The main outer body panel of a robotic mower, seen by every buyer. Datum: ground below the rear axle's middle; x forward, y left, z up, mm.
1. Chassis posts below: screws 3.9 at (86,±124,212) and (292,±118,186).
2. Rear frame: seam in plan (−21,0) (−12,±92) (36,±118) (115,±143.5).
3. Top cap: covers x 68 to 425, screws at (205,±81,238) (338,±67,232). Camera, lid latch and height shaft hang or pass through beneath it.
4. Nose unit: screws from below at (413,±28) and (403,±70), z 169.6.
5. Stop button: plan x −13 to 54, y ±20, travel 4, top z 266; stem Ø8.2 at x 19, spring Ø16, legs Ø11 at (42,±9). It must not jam when pushed at one end.
6. A 2 mm flat trim panel on each flank, corners (x,z) (122,219) (266,196) (307,90) (134,179).
7. Clear the housing below: z 236, x 29 to 300, y ±58.
8. Sun, rain, knocks. 20,000 a year.

Sun and knocks call for ASA. At 20,000 a year it is injection moulded, then painted silver. The wall is 3 mm and doubly curved, with 1.3 mm ribs under the shoulders at four stations.

Everything draws in one straight pull. The recesses for the flank panels are therefore open upward, with a ledge below, and need no slides. A large opening under the top cap lets camera, latch and height shaft through, and the cap hides its edge.

The stop button sits in a recess with a spring well and a guide tube about 27 mm long. A push at the far end acts 35 mm off the stem. With friction of 0.2, a guide jams if it is shorter than 2 × 0.2 × 35 = 14 mm, so this one has almost twice what it needs.

Bosses for chassis and nose screws hang from the skin, and their holes stop short of its outer face, so none of these screws shows.

The part in CadQuery (millimetres):

```python
"""Shell."""

import math
import cadquery as cq

SKIN, WALL, THIN = 2.5, 3.0, 2.0  # walls of covers, of load-bearing pieces, of small pieces
DRAFT, GAP = 1.0, 0.4  # the usual draft; the seam between two covers
BOSS, PILOT, CLEAR = 8.4, 3.1, 4.4  # for the 3.9 housing screws
HULL = [  # the silver shell: one profile of (x, y, z) a row, from the sill up to the ridge
    [(-120, 0, 60), (-118, 0, 130), (-115, 0, 195), (-113, 0, 215), (-111, 0, 229), (-104, 0, 237), (-94, 0, 249), (-84, 0, 259), (-70, 0, 261), (-56, 0, 262)],
    [(-95, 115, 60), (-94, 112, 130), (-92, 108, 195), (-91, 106, 215), (-90, 103, 229), (-85, 94, 237), (-78, 76, 249), (-70, 56, 259), (-58, 33, 261), (-44, 9, 262)],
    [(-25, 160, 60), (-25, 156, 130), (-25, 150, 195), (-25, 147, 215), (-25, 143, 229), (-24, 130, 237), (-22, 105, 250), (-20, 78, 259), (-16, 45, 261), (-8, 12, 262)],
    [(45, 166, 60), (45, 161, 130), (45, 153, 195), (45, 149, 215), (45, 145, 228), (45, 132, 236), (45, 105, 248), (45, 75, 258), (45, 45, 261), (40, 12, 262)],
    [(118, 171, 60), (118, 166, 130), (118, 156, 190), (118, 149, 214), (118, 146, 225), (118, 136, 229), (118, 112, 236), (118, 85, 245), (114, 48, 256), (96, 12, 262)],
    [(190, 174, 60), (190, 167, 125), (190, 154, 180), (190, 147, 203), (190, 144, 213), (190, 134, 218), (190, 116, 224), (190, 95, 232), (182, 52, 246), (150, 12, 262)],
    [(264, 176, 60), (264, 166, 120), (264, 151, 170), (264, 145, 192), (264, 142, 202), (264, 132, 207), (264, 115, 215), (264, 95, 225), (250, 52, 240), (202, 11, 262)],
    [(320, 178, 60), (320, 166, 115), (320, 154, 155), (320, 147, 175), (320, 141, 187), (320, 130, 196), (320, 113, 208), (319, 92, 221), (300, 50, 237), (240, 10, 262)],
    [(360, 171, 60), (360, 162, 105), (360, 153, 132), (360, 146, 149), (360, 136, 165), (359, 124, 182), (358, 107, 200), (355, 86, 219), (332, 46, 236), (264, 9, 262)],
    [(398, 142, 60), (395, 136, 105), (393, 130, 132), (392, 125, 150), (391, 120, 166), (389, 112, 182), (385, 98, 200), (380, 77, 220), (353, 41, 236), (280, 8, 262)],
    [(428, 102, 60), (424, 98, 105), (421, 95, 132), (419, 93, 150), (418, 90, 166), (414, 85, 182), (407, 74, 200), (398, 58, 220), (367, 31, 236), (290, 6, 262)],
    [(440, 55, 60), (436, 53, 105), (433, 52, 132), (431, 51, 150), (430, 50, 166), (425, 47, 182), (417, 41, 200), (406, 32, 220), (374, 17, 236), (295, 3, 262)],
    [(442, 0, 60), (438, 0, 105), (435, 0, 132), (433, 0, 150), (432, 0, 166), (427, 0, 182), (419, 0, 200), (408, 0, 220), (376, 0, 236), (297, 0, 262)]]
SEAM = [(-21, 0), (-21, 38), (-19, 70), (-12, 92), (3, 103), (36, 118), (68, 130), (95, 138), (115, 143.5)]  # between shell and frame, in plan
FENDER = [(351, 86), (386, 170)]  # the shell's front edge, from the sill to the light strip
FRAME = {  # the black frame: side profiles of (x, z) by their y
    143: [(-94, 40), (-90, 186), (-60, 228), (-38, 241), (104, 236), (121, 206), (191, 40)]}
INSERT = [(122, 219), (266, 196), (307, 90), (134, 179)]
INSERT_PLANE = [(120, 142, 221), (266, 140, 198), (309, 171, 86)]
CAP_SCREWS = [(205, 81, 238), (338, 67, 232)]
SHELL_RIBS = (50, 130, 170, 245)
SHELL_OPENING, SHELL_OPENING_RADII = [(82, 67), (250, 69), (335, 56), (388, 60), (403, 34)], (25, 50, 50, 12, 20)  # under the cap
STOP, STOP_TOP, STOP_FLOOR, STOP_TRAVEL = (-13, 54, -20, 20), 266, 254, 4
STOP_X, STOP_LEG, STOP_SEAT, STOP_GUIDE = 19, (42, 9), 247, 232
LENS_Z = 170
NOSE_SCREWS = [(413, 28), (403, 70)]
SHELL_POSTS = [(86, 124, 212), (292, 118, 186)]


def slope(degrees):
    return math.tan(math.radians(degrees))


def pairs(points):
    """Each point and its twin on the other side."""
    return [(p[0], s * p[1], *p[2:]) for p in points for s in (-1, 1)]


def both(*shapes):
    return [s for shape in shapes for s in (shape, shape.mirror("XZ"))]


def outline(half):
    """A plan, anticlockwise, from the corners of its left side listed from rear to front."""
    return [(x, -y) for x, y in half] + list(half[::-1])


def rectangle(x0, x1, y0, y1):
    return [(x0, y0), (x1, y0), (x1, y1), (x0, y1)]


def mitre(a, b):
    """The step that lies 1 from two faces with the normals a and b."""
    return (a + b) * (1 / (1 + a.dot(b)))


def rounded(points, radii, z):
    """A closed plan at height z, each corner rounded to its radius."""
    p = [cq.Vector(x, y, 0) for x, y in points]
    plan = cq.Workplane("XY", origin=(0, 0, z))
    for k, r in enumerate(radii):
        a, b = (p[k - 1] - p[k]).normalized(), (p[(k + 1) % len(p)] - p[k]).normalized()
        half = a.getAngle(b) / 2
        start, end = p[k] + a * (r / math.tan(half)), p[k] + b * (r / math.tan(half))
        plan = plan.lineTo(start.x, start.y) if k else plan.moveTo(start.x, start.y)
        if r:
            middle = p[k] + (a + b).normalized() * (r / math.sin(half) - r)
            plan = plan.threePointArc((middle.x, middle.y), (end.x, end.y))
    return plan.close()


def peg(x, y, root, tip, d, draft=0.6):
    """A boss or hole, d across at its tip."""
    length = abs(tip - root)
    at, up = cq.Vector(x, y, root), cq.Vector(0, 0, math.copysign(1, tip - root))
    if not draft:
        return cq.Solid.makeCylinder(d / 2, length, at, up)
    return cq.Solid.makeCone(d / 2 + length * slope(draft), d / 2, length, at, up)


def bore(x, y, z0, z1, d):
    return peg(x, y, z0, z1, d, 0)


def pilot(x, y, mouth, end, d):
    """The cored hole for a thread-forming screw."""
    return peg(x, y, mouth, end, d + 0.15 - 2 * abs(end - mouth) * slope(0.6), 0.6)


def rib(x, y0, y1, root, tip, thick=1.6, draft=0.6):
    """A rib from y0 to y1, that thick at its tip."""
    grow = 2 * (root - tip) * slope(draft)
    return (
        cq.Workplane("XY", origin=(x, (y0 + y1) / 2, tip))
        .rect(thick, y1 - y0)
        .workplane(offset=root - tip)
        .rect(thick + grow, y1 - y0 + grow)
        .loft(ruled=True)
        .val()
    )


def beyond(point, normal):
    """All that lies past a plane."""
    return cq.Workplane(cq.Plane(origin=point, normal=normal)).box(2000, 2000, 1000, centered=(True, True, False)).val()


def across(profile, y0, y1):
    """A side profile of (x, z), drawn from y0 to y1."""
    return cq.Workplane("XZ", origin=(0, y1, 0)).polyline(profile).close().extrude(y1 - y0).val()


def smoothed(points):
    """Points on the cubic B-spline that a profile spans, three to a step."""
    p = [cq.Vector(*v) for v in points]
    p = [p[0] * 2 - p[1], *p, p[-1] * 2 - p[-2]]

    def blend(a, b, c, d, t):
        return (a * (1 - t) ** 3 + b * (3 * t ** 3 - 6 * t * t + 4) + c * (1 + 3 * t * (1 + t - t * t)) + d * t ** 3) * (1 / 6)

    return [blend(*p[k:k + 4], j / 3) for k in range(len(p) - 3) for j in range(3)] + [p[-2]]


def hull(wall=0.0):
    """A solid through closed rings, from a level bottom ring up to a level top ring. With wall: the room inside it, open below."""
    rings = list(zip(*map(smoothed, HULL)))
    grid = [[*r, *(cq.Vector(p.x, -p.y, p.z) for p in r[-2:0:-1])] for r in rings]
    count, up, wires = len(grid[0]), cq.Vector(0, 0, 1), []
    steps = [sum((r[(k + 1) % count] - r[k]).Length for r in grid) / len(grid) for k in range(count)]
    for i, ring in enumerate(grid):
        points = []
        for k, p in enumerate(ring):
            along = (ring[(k + 1) % count] - p) * (steps[k - 1] / steps[k]) + (p - ring[k - 1]) * (steps[k] / steps[k - 1])
            normals = [(grid[j + 1][k] - grid[j][k]).cross(along).normalized() for j in (i - 1, i) if 0 <= j < len(grid) - 1]
            points.append(p - mitre(normals[0], normals[-1] if 0 < i < len(grid) - 1 else up) * wall)
        edge = cq.Edge.makeSpline(points, periodic=True, parameters=[sum(steps[:k]) for k in range(count + 1)])
        wires.append(cq.Wire.assembleEdges([edge]))
    return cq.Solid.makeLoft(wires, False)


def under(body, x, y):
    """The height of a body's top over a point."""
    line = cq.Edge.makeLine(cq.Vector(x, y, 0), cq.Vector(x, y, 300))
    return max(v.Z for v in line.intersect(body).Vertices())


def roofed(body, x, y, tip, d, into=1.0):
    """A boss that rises from its tip to a sloping skin and so far into it, or a screw's hole that stops short of the skin."""
    z, r = under(body, x, y), d / 2
    lean = cq.Vector(under(body, x - r, y) - under(body, x + r, y), under(body, x, y - r) - under(body, x, y + r), d).normalized()
    post = peg(x, y, z + 20, tip, d) if into > 0 else pilot(x, y, tip, z + 20, d)
    return post.cut(beyond(cq.Vector(x, y, z) + lean * into, lean))


def footprint(gap, wide):
    """The shell's plan, inside its seam by gap; ahead of the arches it is that wide."""
    half = [(x + gap * (1 if y < 95 else 0.4), y - gap * (y > 80)) for x, y in SEAM]
    line = [(x, -y) for x, y in half[:0:-1]] + half
    x = line[-1][0] + 1
    return (
        cq.Workplane("XY", origin=(0, 0, 30))
        .spline(line)
        .lineTo(x, wide)
        .lineTo(480, wide)
        .lineTo(480, -wide)
        .lineTo(x, -wide)
        .close()
        .extrude(260)
        .val()
    )


def insert_normal():
    """The way the left side panel faces."""
    a, b, c = (cq.Vector(*p) for p in INSERT_PLANE)
    return (b - a).cross(c - a).normalized()


def insert_corners():
    a, n = cq.Vector(*INSERT_PLANE[0]), insert_normal()
    return [cq.Vector(x, a.y - ((x - a.x) * n.x + (z - a.z) * n.z) / n.y, z) for x, z in INSERT]


def insert_pocket(wall=0.0):
    """The facet for the left side panel: open upward, with a ledge below and a bevel ahead."""
    out = insert_normal()
    rear, top, tip, heel = (p - out * THIN for p in insert_corners())
    ledge = (tip - heel).cross(out).normalized()
    bevel = cq.Vector(slope(2), -slope(2), 1).cross(tip - top).normalized()
    pocket = cq.Solid.makeBox(240, 80, 175, cq.Vector(100, 120, 70))
    for point, normal in ((top, out), (tip, ledge), (top, bevel), (rear - cq.Vector(3.5, 0, 0), cq.Vector(1, 0, slope(2)))):
        pocket = pocket.intersect(beyond(point - normal * wall, normal))
    return pocket


def stop_pocket(wall=0.0):
    """The stop button's recess, with the well of its spring."""
    floor, top = STOP_FLOOR - wall, 275
    wires = []
    for z, grow in ((floor, wall), (top, wall + (top - floor) * slope(8))):
        plan = rectangle(-40 - grow, STOP[1] + 5 + grow, STOP[2] - 4 - grow, STOP[3] + 4 + grow)
        wires.append(rounded(plan, (0, 11 + grow, 11 + grow, 0), z).val())
    recess = cq.Solid.makeLoft(wires, True)
    return recess.fuse(peg(STOP_X, 0, STOP_FLOOR + 1, STOP_SEAT - wall, 17 + 2 * wall, DRAFT))


def shell_opening():
    return rounded(outline(SHELL_OPENING), SHELL_OPENING_RADII + SHELL_OPENING_RADII[::-1], 200).extrude(80).val()


def shell_trims():
    """What is open under the shell: arches, sills and nose."""
    (x0, z0), (x1, z1) = FENDER
    leg = FRAME[143]
    profile = [(90, 40), (90, 227), (115, 227), (leg[5][0] + 1.5, leg[5][1]), (169, 95), (316, z0), (x0, z0), (x1, z1), (470, z1), (470, 40)]
    return across(profile, -200, 200).cut(across(rectangle(80, 130, 200, 240), -143, 143))


def cap_pad(x, y, z):
    profile = [(0, z - 10), (7, z - 10), (7.1, z - 4), (7, z), (0, z)]
    return cq.Workplane("XZ", origin=(x, y, 0)).polyline(profile).close().revolve(360, (0, 0, 0), (0, 1, 0)).val()


def make_shell():
    inside = hull(WALL)
    shell = hull().intersect(footprint(GAP / 2, 200))
    room = inside.cut(stop_pocket(SKIN), *both(insert_pocket(SKIN)))
    shell = shell.cut(room)
    shell = shell.cut(shell_trims())
    shell = shell.cut(stop_pocket(), *both(insert_pocket()))
    shell = shell.cut(shell_opening())

    # Ribs under the shoulders, bosses for the chassis and the nose, pads for the cap
    skin, plan = hull(WALL - 1), footprint(3, 200)
    ribs = [rib(x, 78, 135, 256, under(inside, x, 118), 1.3).intersect(skin).intersect(plan) for x in SHELL_RIBS]
    shell = shell.fuse(*both(*ribs))
    posts = pairs(SHELL_POSTS + [(*p, LENS_Z - GAP) for p in NOSE_SCREWS])
    shell = shell.fuse(*(roofed(inside, x, y, z, BOSS) for x, y, z in posts))
    shell = shell.cut(*(roofed(inside, x, y, z - 1, PILOT, -0.1) for x, y, z in posts))
    shell = shell.fuse(*(cap_pad(x, y, z) for x, y, z in pairs(CAP_SCREWS)))
    shell = shell.cut(*(cut for x, y, z in pairs(CAP_SCREWS) for cut in (bore(x, y, z - 5, z + 1, CLEAR), peg(x, y, z - 11, z - WALL, 8.6, DRAFT))))

    # The stop button's guide, long enough not to jam under a push on the button's end
    top = STOP_TOP - SKIN - STOP_TRAVEL - 0.5
    shell = shell.fuse(peg(STOP_X, 0, STOP_SEAT - 1, STOP_GUIDE, 12.6), peg(STOP_X, 0, STOP_SEAT - 1, top, 12.6))
    shell = shell.cut(peg(STOP_X, 0, top + 1, STOP_GUIDE - 1, BOSS + 0.2), *(bore(x, y, 245, 260, 12.6) for x, y in pairs([STOP_LEG])))
    return cq.Workplane(obj=shell)


result = make_shell()
```
